Design the tyre of a mecanum wheel roller. The wheel belongs to an indoor robot of about 50 kg that drives in any direction on lab floors.

Given, from the wheel's centre:
- tread radius 83 mm;
- fifteen rollers, their axes 73 mm from the wheel's axis at the nearest point and skewed by 45°;
- a PA6 core for each roller, Ø10 × 54 mm, turning on a fixed axle between tabs 55 mm apart.

Requirements:
- The wheel rolls without bumps as one roller hands over to the next.
- One roller may carry 310 N.
- It grips smooth floors and stays on its core without play.
- The soft material must not rub on the tabs.
- 6,000 a year. One small mould can be paid for.

Smooth rolling fixes the outline. At the middle the radius is 83 − 73 = 10 mm. At 26.5 mm along the skewed axis, the axis is √(73² + 18.7²) = 75.4 mm from the wheel's centre, so only 7.6 mm is left. The tyre is therefore a barrel: Ø20 at the middle, Ø15.2 at the ends, with one arc between. The 7.6 mm is measured toward the wheel's axis; square to the roller's own axis there is room for 7.75 mm. The ends are thus 0.15 mm lean, and the wheel sinks by about 0.1 mm where one roller hands over to the next. The soft tyre takes that up.

TPU gives grip and can be moulded straight onto the PA6 core, so there is no separate bonding job. The mould parts along the roller's axis. A barrel leaves both halves freely. Its flat ends have no draft, but they are narrow and the material is soft.

The tyre is 53 mm long and stops 0.5 mm short of each end of the core. The hard core then meets the tabs, and the soft tyre never does. Its thickness runs from 2.6 mm at the ends to 5 mm in the middle.

The part in CadQuery (millimetres):

```python
"""Tyre of a mecanum wheel roller. The origin is the roller's middle, 73 mm from the wheel's axis; z runs along the roller's own axis."""

import cadquery as cq

ROLLER_D = 20
ROLLER_END_D = 15.2
ROLLER_L = 54
CORE_D = 10
GAP = 0.5


def make_roller():
    half = ROLLER_L / 2
    return (
        cq.Workplane("XZ")
        .moveTo(ROLLER_END_D / 2, half - GAP)
        .lineTo(CORE_D / 2, half - GAP)
        .lineTo(CORE_D / 2, GAP - half)
        .lineTo(ROLLER_END_D / 2, GAP - half)
        .threePointArc((ROLLER_D / 2, 0), (ROLLER_END_D / 2, half - GAP))
        .close()
        .revolve(360, (0, 0, 0), (0, 1, 0))
    )


result = make_roller()
```
